Needed: a support on a mixer's steel side wall that carries the drive of a sliding door. A small gearbox stands on it and a bearing block for the pinion hangs beneath.

Datum: the wall's face, and a centre line square to it.
- Gearbox: footprint 120 mm along the wall, from 33 to 117 mm out. It has four M8 threads underneath, 48 mm either side of the centre line, at 48 and 102 mm out.
- Bearing block: 60 mm wide, with two M10 threads in its top, on the centre line at 58 and 94 mm out.
- A chain runs past the outer edge and begins 135 mm from the wall.
- The door pushes back on the pinion's teeth, along the wall, with up to 4,500 N, 117 mm below the support's underside.
- Both units must come off for repair. Two per machine.

The pinion's push twists this shelf more than any weight bends it. With a lever of 122 mm to the plate's middle, 4,500 N make 549 N m. In a 130 x 10 mm section that gives 3 x 549,000 / (130 x 10²) = 127 MPa, so a plain 10 mm plate of S355 needs no ribs. It is laser-cut and welded to the wall along its 130 mm edge.

A depth of 125 mm carries the whole gearbox and still leaves 10 mm to the chain. The block's two M10 screws go in from above, so their holes are countersunk and the gearbox stands flat over the heads. The gearbox is bolted from below through four 9 mm holes, which lie outside the block. Holes and countersinks are drilled in a jig.

CAD program (CadQuery, mm):

```python
"""Drive shelf."""

import cadquery as cq

SEAM = 0.05  # root gap of welds beside folded or pressed pieces
CLEAR = {3: 3.4, 4: 4.5, 5: 5.5, 6: 6.6, 8: 9, 10: 11, 12: 13.5, 14: 15.5, 16: 17.5, 20: 22}  # ISO 273
BLOCK_N = 38
BLOCK_SCREWS = (20, 56)
SLIDE_GEAR = dict(centres=50, half=60, below=60, above=84, width=84, worm=13, shaft=20, motor=(130, 225), feet=(48, 27), bolt=8)
SLIDE_GEAR_N = 75
SHELF, SHELF_T = (130, 125), 10


def countersunk(part, d, places):
    """For ISO 10642."""
    return part.pushPoints(places).cskHole(CLEAR[d], 2 * 1.12 * d, 90)


foot_x, foot_y = SLIDE_GEAR["feet"]

part = (
    cq.Workplane("XY", origin=(0, SEAM, 0))
    .box(SHELF[0], SHELF[1] - SEAM, SHELF_T, centered=(True, False, False))
    .edges("|Z and >Y")
    .fillet(8)
    .faces(">Z")
    .workplane(origin=(0, 0, SHELF_T))
)
part = countersunk(part, 10, [(0, BLOCK_N + z) for z in BLOCK_SCREWS])
part = part.center(0, SLIDE_GEAR_N).rarray(2 * foot_x, 2 * foot_y, 2, 2).hole(CLEAR[8])

result = part
```
